Core of a small steering servo: it carries motor, sensor and gears between two covers. Datum: centre of the base, z up, x toward the lead; mm.
- Covers meet it at z 3.9 and 18.8, outline 36×15.2; four 1.6 screws pass at x ±16.3, y ±5.9. The lower cover's lips, 0.8 thick, rise 1.3 into it, 0.7 inside the outline: 27 long at both sides, 6.6 at the -x end.
- Motor, from below: 12×10×15 (10 along x), axis x -6.4, front z 17.3, nose 4, pinion to z 19.3.
- Sensor, from below: 9 square, 4.5 high, axis x 9, top z 14.8, bush 4, shaft 2.5 up to z 29.1; on its top a locating peg, 1.2 across and 1.2 high, at x 11.7, y 3.1.
- Neither may fall out when inverted.
- Pins: 1.2, held from z 15.2 at x 0.7; 1.0, end steadied at x -6.4, z 19.55.
- Wheels above: 11.84 at x 0.7, z 18.35; 12.04 at x -6.4, z 19.6, hollow 6.3 wide to z 20.4.
- Output gear's seat: 4.46 bore, x 9, z 24.7 to 27.1, 48 N.
- Lead seal: 5.8×2.6, lower seam, +x end.
- 100,000 yearly.

Many axes have to keep their places in one piece, so I mould it in 30% glass-filled nylon, open at both ends around a 1.5 mm deck. The walls widen 0.13 mm a side toward the base as draft.

- Below the deck, two cross walls with four crush ribs grip the motor's flats. Its nose sits in a 4.04 mm pilot.
- Two hooks with 0.35 mm barbs hold the sensor. Windows through the deck let the mould form them without slides.
- Above, a 0.7 mm well sinks the first wheel. A 6 mm tower, open on that side, fits the other wheel's hollow and pilots the 1 mm pin.
- The 1.2 mm pin is pressed 3.1 mm deep, only 0.012 mm tight so the boss doesn't split; three crush ribs add grip.
- A hollow 4.4 mm post bears the output gear. A cross rib up to z 24.2 braces it: 48 N × 1.7 mm leaves about 11 MPa above the rib.
- Lips with six crush ribs keep the top cover in line.

The model, in CadQuery:

```python
"""Middle case."""

from math import radians, tan
import cadquery as cq

LENGTH, WIDTH, CORNER_R = 36, 15.2, 0.8
LOWER_SEAM, UPPER_SEAM = 3.9, 18.8
DRAFT = 0.5
SLOPE = tan(radians(DRAFT))
FLARE = (UPPER_SEAM - LOWER_SEAM) * SLOPE  # the middle case widens by this toward the base
PLAY, ROOM = 0.05, 0.1  # a side: a close and an easy clearance
BLEND = 0.3  # radius of inside corners
LEAD_IN, FINE_LEAD_IN = 0.3, 0.15  # chamfer of bores and posts, and of the pins and their short seats
SEAT_PLAY, NOSE_PLAY = 0.01, 0.04  # the pins' free ends in their pilots, and the motor's nose in the deck
PIN_PRESS = 0.012  # the pins' other ends are this much thicker than their seats
CRUSH_R, CRUSH, FINE_CRUSH = 0.3, 0.08, 0.05  # crush ribs' radius, and how far they are drawn into motor and potentiometer, and into middle pin and top cover
COVER_WALL = 1.5
SOCKET_D = 3.4  # bosses that take the pins
CASE_WALL, DECK, WELL = 1.5, 1.5, 0.7  # the first wheel lies in a well of the deck
DECK_UNDER, WELL_FLOOR = UPPER_SEAM - DECK, UPPER_SEAM - WELL
CASE_BOSS_D, SCREW_HOLE_D = 4, 1.8
LIP_W, LIP_H, LIP_SIDE_L, LIP_END_L = 0.8, 1.3, 27, 6.6  # locating lips at both seams
UPPER_LIP_INSET, LOWER_LIP_INSET = 0.8, 0.7
LIP_CHAMFER, LIP_RIB_PITCH = 0.2, 25
RIB, INNER_WALL, DECK_RIB_H = 0.9, 1.5, 5.4
MOTOR_WALL_END, TIE_RIB_PITCH = LOWER_SEAM + ROOM, 6.6
MOTOR_RIB_PITCH, MOTOR_RIB_L = 4, 8
POST_D, SPIGOT_H = 4.4, 2.4  # hollow post, and how far it runs in the output gear
TOWER_D, TOWER_UNDER, TOWER_TOP = 6, 19.5, 20.35  # tower over the motor pinion
THRUST_PAD = 0.2  # under the first gear
HOOK_W, HOOK_T, BARB, BARB_H, WINDOW_L = 3, 0.9, 0.35, 1.3, 1.1  # hooks that hold the potentiometer
POT_RIB_X = 2.7  # ribs that seat and key the potentiometer
SCREW_INSET = 1.7
SCREWS = [(i * (LENGTH / 2 - SCREW_INSET), j * (WIDTH / 2 - SCREW_INSET)) for i in (-1, 1) for j in (-1, 1)]
OUTPUT_X = 9
MIDDLE_X, MOTOR_X = 0.7, -6.4
WHEEL_1_TIP_D, WHEEL_2_TIP_D = 11.84, 12.04
OUTPUT_Z = 24.7
TIP_ROOM = 0.2  # between tooth tips and the case
MIDDLE_PIN_D = 1.2
MIDDLE_PIN_Z = 15.2
SHORT_PIN_D = 1
MOTOR_FLATS = 10
NOSE_D = 4
POT_SIDE, POT_H, POT_BUSH_D, POT_BUSH_H = 9, 4.5, 4, 2.5
POT_SHAFT_D = 2.5
POT_PEG_Y, POT_PEG_D, POT_PEG_H = 3.1, 1.2, 1.2  # its locating peg
POT_TOP = DECK_UNDER - POT_BUSH_H
POT_UNDER = POT_TOP - POT_H
POST_TOP = OUTPUT_Z + SPIGOT_H - PLAY
NECK_W = 5.8
NOTCH_H = 2.2  # lower than the grommet's neck, so that the bottom cover clamps it on the lead


def grid(x, dx, dy=0):
    """Points about (x, 0), in pairs dx and dy apart."""
    return [(x + i * dx / 2, j * dy / 2) for i in ((-1, 1) if dx else (0,)) for j in ((-1, 1) if dy else (0,))]


def placed(solid, points):
    """Copies of a solid at points (x, y)."""
    return cq.Workplane("XY").pushPoints(points).eachpoint(lambda loc: solid.val().moved(loc))


def side_view(*corners):
    """An outline in the XZ plane from corners (x, z)."""
    return cq.Workplane("XZ").polyline(corners).close()


def turned(*corners):
    """A solid of revolution about Z from corners (r, z)."""
    return side_view(*corners).revolve(360, (0, 0, 0), (0, 1, 0))


def peg(d, tip, root):
    """A drafted round boss or core pin, d across at its tip."""
    return turned((0, tip), (d / 2, tip), (d / 2 + abs(root - tip) * SLOPE, root), (0, root))


def boss(d, tip, root):
    """A drafted round boss, d across at its tip, blended into the wall that it stands on."""
    r, into = d / 2 + abs(root - tip) * SLOPE, root + (0.1 if root > tip else -0.1)
    solid = turned((0, tip), (d / 2, tip), (r, root), (r + BLEND + 0.05, root), (r + BLEND + 0.05, into), (0, into))
    return solid.edges("%CIRCLE").edges(cq.selectors.RadiusNthSelector(1)).fillet(BLEND)


def bore(d, mouth, end, lead_in=LEAD_IN):
    """A straight hole from its chamfered mouth to its end."""
    way = 1 if end > mouth else -1
    return turned((0, mouth), (d / 2 + lead_in, mouth), (d / 2, mouth + way * lead_in), (d / 2, end), (0, end))


def crush_rib(root, tip):
    """A thin round rib, CRUSH_R at its root, with a lead-in at its tip."""
    r, lead_in = CRUSH_R - abs(tip - root) * SLOPE, 2 * LEAD_IN * (1 if tip > root else -1)
    return turned((0, root), (CRUSH_R, root), (r, tip - lead_in), (r / 4, tip), (0, tip))


def press_seat(d, mouth, floor):
    """A pin's seat: only lightly tight, so the boss doesn't split, with three crush ribs that still grip in a wide one."""
    rib = crush_rib(floor, mouth + (LEAD_IN if floor > mouth else -LEAD_IN))
    ribs = (
        cq.Workplane("XY")
        .polarArray(d / 2 + CRUSH_R - FINE_CRUSH, 0, 360, 3)
        .eachpoint(lambda loc: rib.val().moved(loc))
    )
    return bore(d - PIN_PRESS, mouth, floor).cut(ribs)


def block(length, width, root, tip, radius=0):
    """A drafted block, pocket or rib on the Z axis, length by width at its root."""
    outline = cq.Sketch().rect(length, width)
    if radius:
        outline = outline.vertices().fillet(radius)
    return cq.Workplane("XY", origin=(0, 0, root)).placeSketch(outline).extrude(tip - root, taper=DRAFT)


def wheel_room(tip_d):
    """Diameter of the room that a wheel turns in."""
    return tip_d + 2 * TIP_ROOM


def lips(inset, ends, outward=0.0, inward=0.0):
    """Plan of the locating lips, whose outer faces stand inset from the case's outline; grown outward and inward, it is their rebates'."""
    width, inset = LIP_W + outward + inward, inset - outward
    return (
        cq.Sketch()
        .push(grid(0, 0, WIDTH - 2 * inset - width))
        .rect(LIP_SIDE_L + 2 * inward, width)
        .reset()
        .push([(end * (LENGTH / 2 - inset - width / 2), 0) for end in ends])
        .rect(width, LIP_END_L + 2 * inward)
        .reset()
    )


def hook():
    # The hook on the +X side of the potentiometer, about its axis
    face, catch = POT_SIDE / 2 + PLAY, POT_UNDER - ROOM
    lean = (DECK_UNDER - catch) * SLOPE
    return (
        side_view((face + lean, DECK_UNDER), (face, catch), (face - PLAY - BARB, catch), (face - PLAY - BARB + 0.01, catch - 0.4),
                  (face + 0.1, catch - BARB_H), (face + HOOK_T, catch - BARB_H), (face + HOOK_T + 2 * lean, DECK_UNDER))
        .extrude(HOOK_W, both=True)
        .intersect(block(LENGTH, HOOK_W, DECK_UNDER, catch - BARB_H))
    )


def hook_windows():
    # The two shafts through the deck, down to the barbs, that let the hooks be moulded
    face, catch = POT_SIDE / 2 + PLAY, POT_UNDER - ROOM
    lean = (UPPER_SEAM - catch) * SLOPE
    return placed(block(WINDOW_L, HOOK_W + 0.4, UPPER_SEAM, catch), grid(OUTPUT_X, 2 * (face + lean - WINDOW_L / 2)))


def case_room():
    # The hollow under the deck, with the motor pocket and the potentiometer's seat
    inner_w = WIDTH + 2 * (FLARE - CASE_WALL)
    room = (
        block(LENGTH + 2 * (FLARE - CASE_WALL), inner_w, LOWER_SEAM, DECK_UNDER)
        .faces(">Z").edges().fillet(BLEND)
        .cut(placed(peg(CASE_BOSS_D, LOWER_SEAM, UPPER_SEAM), SCREWS))
    )
    # cross walls with crush ribs that grip the motor's flats; ribs tie them to the end wall and carry the deck under its well
    room = (
        room
        .cut(placed(block(INNER_WALL, WIDTH, DECK_UNDER, MOTOR_WALL_END), grid(MOTOR_X, MOTOR_FLATS + 2 * ROOM + INNER_WALL)))
        .cut(placed(crush_rib(DECK_UNDER, DECK_UNDER - MOTOR_RIB_L),
                    grid(MOTOR_X, MOTOR_FLATS + 2 * (CRUSH_R - CRUSH), MOTOR_RIB_PITCH)))
    )
    wall = (MOTOR_FLATS + INNER_WALL) / 2
    for start, end, pitch in ((-LENGTH / 2, MOTOR_X - wall, MOTOR_RIB_PITCH), (MOTOR_X + wall, OUTPUT_X - POT_SIDE / 2 - LEAD_IN, TIE_RIB_PITCH)):
        room = room.cut(placed(block(end - start, INNER_WALL, DECK_UNDER, MOTOR_WALL_END), grid((start + end) / 2, 0, pitch)))
    # boss under the middle pin
    room = room.cut(peg(SOCKET_D, MIDDLE_PIN_Z - RIB, DECK_UNDER).translate((MIDDLE_X, 0, 0)))
    # two ribs seat the potentiometer; its peg finds their only gap, so it goes in one way round
    room = (
        room
        .cut(placed(block(INNER_WALL, WIDTH, DECK_UNDER, POT_TOP), grid(OUTPUT_X, 2 * POT_RIB_X)))
        .union(block(INNER_WALL + 2 * ROOM, POT_PEG_D + 2 * LEAD_IN, POT_TOP, POT_TOP + POT_PEG_H + LEAD_IN)
               .translate((OUTPUT_X + POT_RIB_X, POT_PEG_Y, 0)))
        .cut(boss(POT_BUSH_D + 2 * (PLAY + RIB), POT_TOP, DECK_UNDER).translate((OUTPUT_X, 0, 0)))
        .union(bore(POT_BUSH_D + 2 * PLAY, POT_TOP, DECK_UNDER).translate((OUTPUT_X, 0, 0)))
    )
    # four crush ribs keep it from turning, and two hooks keep it seated
    depth = WIDTH / 2 - POT_SIDE / 2 - RIB
    room = (
        room
        .cut(placed(block(INNER_WALL, depth, DECK_UNDER, POT_UNDER), grid(OUTPUT_X, 2 * POT_RIB_X, POT_SIDE + 2 * ROOM + depth)))
        .cut(placed(crush_rib(POT_TOP, POT_UNDER + LEAD_IN), grid(OUTPUT_X, 2 * POT_RIB_X, POT_SIDE + 2 * (CRUSH_R - CRUSH))))
        .cut(hook().translate((OUTPUT_X, 0, 0)))
        .cut(hook().rotate((0, 0, 0), (0, 0, 1), 180).translate((OUTPUT_X, 0, 0)))
        .union(peg(POT_SHAFT_D + 2 * ROOM, POST_TOP, DECK_UNDER).translate((OUTPUT_X, 0, 0)))
    )
    # pilot for the motor's nose, which runs on into the tower
    room = room.union(bore(NOSE_D + NOSE_PLAY, DECK_UNDER, TOWER_UNDER, FINE_LEAD_IN).translate((MOTOR_X, 0, 0)))
    # rebates for the bottom cover's lips
    rebates = (
        cq.Workplane("XY", origin=(0, 0, LOWER_SEAM))
        .placeSketch(lips(LOWER_LIP_INSET, [-1], ROOM, 3 * ROOM))
        .extrude(LIP_H + 2 * ROOM)
    )
    return room.union(rebates)


def first_wheel_well():
    # It sinks the first wheel into the deck and opens the tower's side to it
    return peg(wheel_room(WHEEL_1_TIP_D), WELL_FLOOR, TOWER_TOP).translate((MIDDLE_X, 0, 0))


def screw_way(face):
    # Half of a screw's way through the middle case, cored from that face
    return peg(SCREW_HOLE_D, (LOWER_SEAM + UPPER_SEAM) / 2, face)


def notch():
    # The notch for the grommet, open to the lower seam
    return block(2 * CASE_WALL + 1, NECK_W + PLAY, LOWER_SEAM, LOWER_SEAM + NOTCH_H).translate((LENGTH / 2, 0, 0))


pad_top, crest = WELL_FLOOR + THRUST_PAD, UPPER_LIP_INSET - PLAY - FINE_CRUSH
case = block(LENGTH + 2 * FLARE, WIDTH + 2 * FLARE, LOWER_SEAM, UPPER_SEAM, CORNER_R + FLARE)
# lips, with six crush ribs that hold the top cover in line
upper_lips = cq.Workplane("XY", origin=(0, 0, UPPER_SEAM)).placeSketch(lips(UPPER_LIP_INSET, [-1, 1])).extrude(LIP_H)
lip_rib = crush_rib(UPPER_SEAM, UPPER_SEAM + LIP_H)
case = (
    case.union(upper_lips)
    .faces(">Z").edges().chamfer(LIP_CHAMFER)
    .union(placed(lip_rib, grid(0, LIP_RIB_PITCH, WIDTH - 2 * (crest + CRUSH_R))))
    .union(placed(lip_rib, grid(0, LENGTH - 2 * (crest + CRUSH_R))))
    .cut(peg(wheel_room(WHEEL_2_TIP_D), UPPER_SEAM, TOWER_TOP).translate((MOTOR_X, 0, 0)))
)
# on the deck: tower, well, thrust pad and the ribbed output post
r = POST_D / 2
post = turned((0, WELL_FLOOR), (r + (OUTPUT_Z - WELL_FLOOR) * SLOPE, WELL_FLOOR), (r, OUTPUT_Z), (r, POST_TOP - LEAD_IN),
              (r - LEAD_IN, POST_TOP), (0, POST_TOP))
post_rib = block(INNER_WALL, WIDTH - 2 * (COVER_WALL + LEAD_IN), UPPER_SEAM, UPPER_SEAM + DECK_RIB_H)
case = (
    case.union(boss(TOWER_D, TOWER_TOP, UPPER_SEAM).translate((MOTOR_X, 0, 0)))
    .faces(">Z").edges().fillet(BLEND)
    .cut(first_wheel_well())
    .union(peg(SOCKET_D, pad_top, WELL_FLOOR).translate((MIDDLE_X, 0, 0)))
    .union(post.translate((OUTPUT_X, 0, 0)))
    .union(post_rib.translate((OUTPUT_X, 0, 0)))
    .cut(case_room())
    .cut(hook_windows())
    .cut(notch())
)
# press seat of the middle pin, and the pilot for the short pin's free end
case = (
    case.cut(press_seat(MIDDLE_PIN_D, pad_top, MIDDLE_PIN_Z).translate((MIDDLE_X, 0, 0)))
    .cut(bore(SHORT_PIN_D + SEAT_PLAY, TOWER_TOP, TOWER_UNDER, FINE_LEAD_IN).translate((MOTOR_X, 0, 0)))
    .cut(placed(screw_way(LOWER_SEAM), SCREWS))
    .cut(placed(screw_way(UPPER_SEAM), SCREWS))
)

result = case
```
